- Closes the back of a hollow wooden head and carries an ear on each side.
- Datum: the figure's middle plane, and the centre of the slots in height.
- Two side walls, with inner faces 18.75 mm and outer faces 21.25 mm from the middle. Each has an upright slot of 33.9 × 2.4 mm.
- An ear lies flat against each wall, out to 23.75 mm, with the same slot. It is 42 mm high.
- Each ear must be held on by a rubber band that takes up 2.6 mm beyond the ear.
- No glue or metal. The only load is handling: the walls must stay parallel when the head is gripped.
- 200 a year, used indoors.

One plate can space the walls and carry both ears if its tabs run right through. It is laser-cut from 2.5 mm linden plywood, 57 mm wide and 42 mm high.

Between the walls it is 37.5 mm wide. The tabs are 34 mm high, which leaves 4 mm shoulders above and below that bear on the walls' inner faces and keep them apart when the head is gripped. The long tabs also hold the walls square to the plate.

Each tab ends 28.5 mm from the middle, 4.75 mm beyond the ear. The band takes 2.6 mm of that, and about 2 mm of wood is left outside it so that it does not slip off.

The slots are 0.1 mm tighter than the tabs. The tabs' outer corners are rounded 0.3 mm so that a pupil can start them by hand.

CAD program (FreeCAD, mm):

```python
"""Head back."""

import FreeCAD as App
import Part
from FreeCAD import Vector

PLY = 2.5  # linden (shina) craft plywood, a special order; set it to each batch of sheet
LEAD_IN = 0.3  # corner radius of a tab
SIDE_Y = 20
INSIDE = SIDE_Y - PLY / 2
EAR_LENGTH = 42
EAR_TAB, EAR_TAB_Y = 34, 28.5

back = Part.makeBox(2 * INSIDE, EAR_LENGTH, PLY, Vector(-INSIDE, -EAR_LENGTH / 2, -PLY / 2))

# Its tabs come out through the ears
tabs = Part.makeBox(2 * EAR_TAB_Y, EAR_TAB, PLY, Vector(-EAR_TAB_Y, -EAR_TAB / 2, -PLY / 2))
corners = [e for e in tabs.Edges if e.BoundBox.ZLength > PLY / 2]
tabs = tabs.makeFillet(LEAD_IN, corners)

result = back.fuse(tabs).removeSplitter()
Part.show(result)
```
